- Sits between a cold steel coolant port and the painted rear panel of a chiller. It centres the port, stops it from turning, and keeps its cold from the panel, which would otherwise sweat.
- Panel: 1.5 mm steel with an opening of 20.4 x 17.4 mm, corners 5.2 mm. Its outer face is the datum.
- Port: a hexagon of 17 mm across flats and 3 mm thick, whose inner face belongs 1.5 mm outside the panel. Behind it is a 14 mm journal, 3 mm long, then a thread.
- A nylon washer, 26 mm across, and a nut pull the port inward. The washer must bear on the panel.
- The lid's skirt lies on the panel and leaves a 24.4 mm circle free round the port.
- Tightening a hose turns the port with about 0.55 N m.
- Port at -10 to 25 °C; room at 25 °C.
- 4,000 a year, two per unit.

Two shapes that aren't round pass the torque on: a hexagonal pocket holds the port, and an oblong key holds the bush in the panel. In round holes only the friction under the nut would keep the port from turning when the user tightens a hose.

At 4,000 a year the bush is moulded, which gives both shapes at once. PP-GF30 conducts little heat and is stiff enough to stay clamped under the nut.

The key measures 20 x 17 mm, with 0.2 mm of play on each side for the paint. It is 1.4 mm long, 0.1 mm less than the panel's thickness, so the washer meets the panel and not the key.

The flange is 22 mm across and fits inside the lid's opening. It overlaps the panel by 2.3 mm above and below. The pocket is 17.2 mm across flats and 2.5 mm deep over a 1.5 mm floor. At 0.55 N m each flat carries about 550 / (6 x 4.9) = 19 N. A 14.2 mm bore centres the journal.

The part in FreeCAD (millimetres):

```python
"""Port bush. Centres a port, keys it to the panel and keeps its cold off the steel"""

import math

import FreeCAD as App
import Part
from FreeCAD import Vector

THICK = 1.5
PORT_FLATS = 17
PORT_THREAD = 14
BUSH_D = 22
BUSH_T = 1.5
BUSH_KEY = (20, 17)

bush = Part.makeCone(BUSH_D / 2, BUSH_D / 2 - 0.1, BUSH_T + 2.5)

key_height = THICK - 0.1
key = Part.makeBox(*BUSH_KEY, key_height, Vector(-BUSH_KEY[0] / 2, -BUSH_KEY[1] / 2, -key_height))
key = key.makeFillet(5, [e for e in key.Edges if e.BoundBox.ZLength > key_height / 2])
bush = bush.fuse(key).removeSplitter()

corner_radius = (PORT_FLATS / 2 + 0.1) / math.cos(math.pi / 6)
corners = [
    Vector(corner_radius * math.cos(i * math.pi / 3), corner_radius * math.sin(i * math.pi / 3), BUSH_T)
    for i in range(6)
]
hexagon = Part.Face(Part.makePolygon(corners + corners[:1]))
bush = bush.cut(hexagon.extrude(Vector(0, 0, 2.5)))

hole = Part.makeCylinder(PORT_THREAD / 2 + 0.1, THICK + BUSH_T + 2.5, Vector(0, 0, -THICK))
bush = bush.cut(hole).removeSplitter()

result = bush
Part.show(result)
```
